We need the plate that closes a motor's stator at the rear, holds the fixed bearing and carries the encoder. Take its front joint face as datum, z rearward, y up. The cover's joint is at z 4.5.

- Stator: outline 60 square, each corner cut back 10 × 10 with R4 at the root; recess Ø52, 2.7 deep, with a 1 mm O-ring at its mouth; inside it a bore Ø32.8. The rotor ends at z −8.5.
- Bearing 28 × 8, rear face at z 4.65, held by a plate with three M2.5 screws at radius 18.2 (60°, 180°, 300°).
- Encoder cover: bore Ø52.1 over a 1 mm O-ring; M3 screws at (−27, −17), (17, −27), (27, 17), (−17, 27).
- Optics holder: Ø47.8, M2 screws at radius 21.3 (30°, 150°, 270°), peg Ø1.5 × 2 at radius 23, 210°.
- M3 tie screws pass at (−27, 17), (17, 27), (27, −17), (−17, −27).
- Earth post, 4.5 hexagon, at (0, 20), ends at z 2.1 on bare metal under an M3 screw.

Bearing load: 220 N across, 138 N rearward. Yearly need: 60,000.

The bearing is 8 mm wide and the plate only 4.5 mm thick, so the seat sinks into a boss that reaches forward into the stator's bore. The boss is Ø32.4 at its root, which leaves 2.2 mm of wall round the bearing and clears the Ø32.8 bore. A 1.5 mm lip with a Ø24 hole stops the outer ring. The seat ends 0.15 mm short of the bearing's rear face, so that the plate clamps the ring and never the bracket alone.

A380 is die-cast with 0.6 mm of stock, then turned on both sides. Rings 2.5 mm high on each face, Ø51.97 outside, centre the bracket in the stator and the cover on the bracket. The rear ring's Ø48 inside centres the optics holder.

All threads go right through the plate, which is simple to tap. The earth post gets a Ø6 pocket cut to z 2.1. Only the rim is painted. Stator and cover are plastic, so the earth runs from the post into the bracket, and on to the motor's front bracket through the tie screws, whose heads bear on the bare rear face.

The model, in CadQuery:

```python
"""Rear bracket. It is built with z = 0 at its front joint face; Z_... is a distance behind the motor's mounting face, which lies Z_REAR further forward."""

from math import cos, radians, sin, tan
import cadquery as cq

FRAME = 60
FLAT = 40  # width of each side between the corner grooves
GROOVE_R = 4
EDGE_R, SEAM_R = 1.2, 0.3  # the long edges, and those at the seams
RIM_DRAFT, CORE_DRAFT, STUB_DRAFT, CAST_R = 1.2, 3, 5, 1  # die castings: outside, deep cores, short cores and rings; inside corners
STOCK = 0.6  # on the machined faces of the brackets
LEAD_IN = 0.4
FRONT_L = 17
SHELL_L = 40
REAR_T = 4.5
Z_SHELL = FRONT_L
Z_REAR = Z_SHELL + SHELL_L
Z_COVER = Z_REAR + REAR_T
SCREW_FAR, SCREW_NEAR = 27, 17  # the eight M3 screws stand in pinwheel order
TIE_SPOTS = [(-SCREW_FAR, SCREW_NEAR), (SCREW_NEAR, SCREW_FAR), (SCREW_FAR, -SCREW_NEAR), (-SCREW_NEAR, -SCREW_FAR)]
LUG_SPOTS = [(x, -y) for x, y in TIE_SPOTS]
M3_CLEAR = 3.4
REGISTER_D = 52
REGISTER_BORE = 48
REGISTER_H = 2.5
REGISTER_PLAY = 0.03  # between turned faces
REAR_BEARING = (12, 28, 8, 17.1, 4.76)  # 6001, fixed
SEAT_PLAY = 0.01  # middle of H7
BEARING_NIP = 0.15  # the fixed bearing stands proud of its seat, so that the retainer clamps even the narrowest one
Z_RETAINER = Z_COVER + BEARING_NIP
Z_REAR_BEARING = Z_RETAINER - REAR_BEARING[2]
REAR_BOSS_D, LIP_T, LIP_HOLE = 32.4, 1.5, 24
RETAINER_R, RETAINER_ANGLES = 18.2, (60, 180, 300)
STACK = 22
Z_STACK = 23.5
PEG_H = 2
OUTER_WALL_H = 5.6
WRAP_H = 1.2
RING_BOARD_T = 0.8
Z_RING_BOARD = Z_STACK + STACK + OUTER_WALL_H + WRAP_H
STRAP_T = 0.5
Z_STRAP = Z_RING_BOARD + RING_BOARD_T
EARTH_SPOT = (0, 20)
EARTH_L = 5.3
EARTH_SEAT_D = 6
EARTH_LIFT = 0.2  # the post is moulded short of its seat; the strap bends as the screw draws it up
Z_EARTH_POST = Z_STRAP + STRAP_T + EARTH_LIFT
Z_EARTH_SEAT = Z_EARTH_POST + EARTH_L
POST_R = 21.3
POST_ANGLES = (30, 150, 270)
DOWEL_R = 23
DOWEL_HOLE = 1.7
DOWEL_ANGLE = 210


def polar(r, angle):
    return r * cos(radians(angle)), r * sin(radians(angle))


def lean(height, draft):
    """How far a wall with this draft moves over this height."""
    return height * tan(radians(draft))


def turned(*points):
    """A round body from its (radius, z) outline."""
    return cq.Workplane("XZ").polyline(points).close().revolve(360, (0, 0, 0), (0, 1, 0))


def frame_outline(inset=0):
    """The square frame with a round-bottomed groove at each corner."""
    long, short = FRAME - 2 * inset, FLAT - 2 * inset
    reach = short / 2 + 0.1
    return (
        cq.Sketch()
        .rect(long, short)
        .rect(short, long)
        .clean()
        .vertices(cq.selectors.BoxSelector((-reach, -reach, -1), (reach, reach, 1)))
        .fillet(GROOVE_R + inset)
        .reset()
        .vertices(">X or <X or >Y or <Y")
        .fillet(EDGE_R - inset)
        .reset()
    )


def rims(body, *spots):
    """The circular edges at these (radius, z)."""
    return body.edges("%CIRCLE").filter(
        lambda e: any(abs(e.radius() - r) + abs(e.arcCenter().z - z) < 0.01 for r, z in spots)
    )


def rear_casting():
    """The rear bracket as it leaves the die, parted at its front face."""
    outer, inner, boss, slope = (REGISTER_D + STOCK) / 2, REGISTER_BORE / 2, REAR_BOSS_D / 2, lean(REGISTER_H, STUB_DRAFT)
    face, back, nose = -STOCK, REAR_T + STOCK, Z_REAR_BEARING - Z_REAR - LIP_T
    bore, seat, seat_floor = inner - STOCK / 2, (REAR_BEARING[1] - STOCK) / 2, nose + LIP_T + STOCK
    casting = (
        cq.Workplane("XY", origin=(0, 0, face))
        .placeSketch(frame_outline(0.1))
        .extrude(back - face, taper=RIM_DRAFT)
        .faces(">Z")
        .edges()
        .chamfer(STOCK + SEAM_R)
    )
    # registers on both faces, the bearing boss and its cored bore
    corner = (seat - lean(back - seat_floor, CORE_DRAFT), seat_floor)
    casting = (
        casting
        .union(turned((outer + slope, face), (outer, face - REGISTER_H), (inner, face - REGISTER_H), (inner - slope, face)))
        .union(turned((bore - slope, back), (bore, back + REGISTER_H), (outer, back + REGISTER_H), (outer + slope, back)))
        .union(turned((0, nose), (boss - lean(face - nose, CORE_DRAFT), nose), (boss, face), (0, face)))
        .cut(turned(
            (0, nose), (LIP_HOLE / 2, nose), (LIP_HOLE / 2 + lean(seat_floor - nose, STUB_DRAFT), seat_floor), corner, (seat, back), (0, back)))
    )
    return rims(
        casting, corner, (boss, face), (inner - slope, face), (bore - slope, back), (outer + slope, face), (outer + slope, back)
    ).fillet(CAST_R - 0.2)


RETAINER_SPOTS = [polar(RETAINER_R, a) for a in RETAINER_ANGLES]
POST_SPOTS = [polar(POST_R, a) for a in POST_ANGLES]
REAR_HOLES = [(M3_CLEAR, TIE_SPOTS + [EARTH_SPOT])]
REAR_TAPPED = [(3, LUG_SPOTS), (2.5, RETAINER_SPOTS), (2, POST_SPOTS)]

spigot, inner, seat = (REGISTER_D - REGISTER_PLAY) / 2, REGISTER_BORE / 2, (REAR_BEARING[1] + SEAT_PLAY) / 2
lip, top = Z_REAR_BEARING - Z_REAR, REAR_T + REGISTER_H

# turned faces, registers and bearing seat
bracket = (
    rear_casting()
    .cut(turned(
        (inner - 0.5, -REGISTER_H), (spigot - LEAD_IN, -REGISTER_H), (spigot, LEAD_IN - REGISTER_H), (spigot, 0), (FRAME, 0), (FRAME, -4), (inner - 0.5, -4)))
    .cut(turned(
        (0, lip), (seat, lip), (seat, REAR_T - LEAD_IN), (seat + LEAD_IN, REAR_T), (inner, REAR_T), (inner, top - LEAD_IN), (inner + LEAD_IN, top),
        (spigot - LEAD_IN, top), (spigot, top - LEAD_IN), (spigot, REAR_T), (FRAME, REAR_T), (FRAME, top + STOCK), (0, top + STOCK)))
)

rear_face = cq.Workplane("XY", origin=(0, 0, REAR_T))
for d, spots in REAR_HOLES + REAR_TAPPED:
    bracket = bracket.cut(rear_face.pushPoints(spots).circle(d / 2).extrude(-(REAR_T + 2 * STOCK)))
bracket = bracket.cut(rear_face.pushPoints([polar(DOWEL_R, DOWEL_ANGLE)]).circle(DOWEL_HOLE / 2).extrude(-(PEG_H + 0.5)))

# bare seat for the earth post
bracket = bracket.cut(
    cq.Workplane("XY", origin=(*EARTH_SPOT, Z_EARTH_SEAT - Z_REAR)).circle(EARTH_SEAT_D / 2).extrude(-REAR_T)
)

result = bracket
```
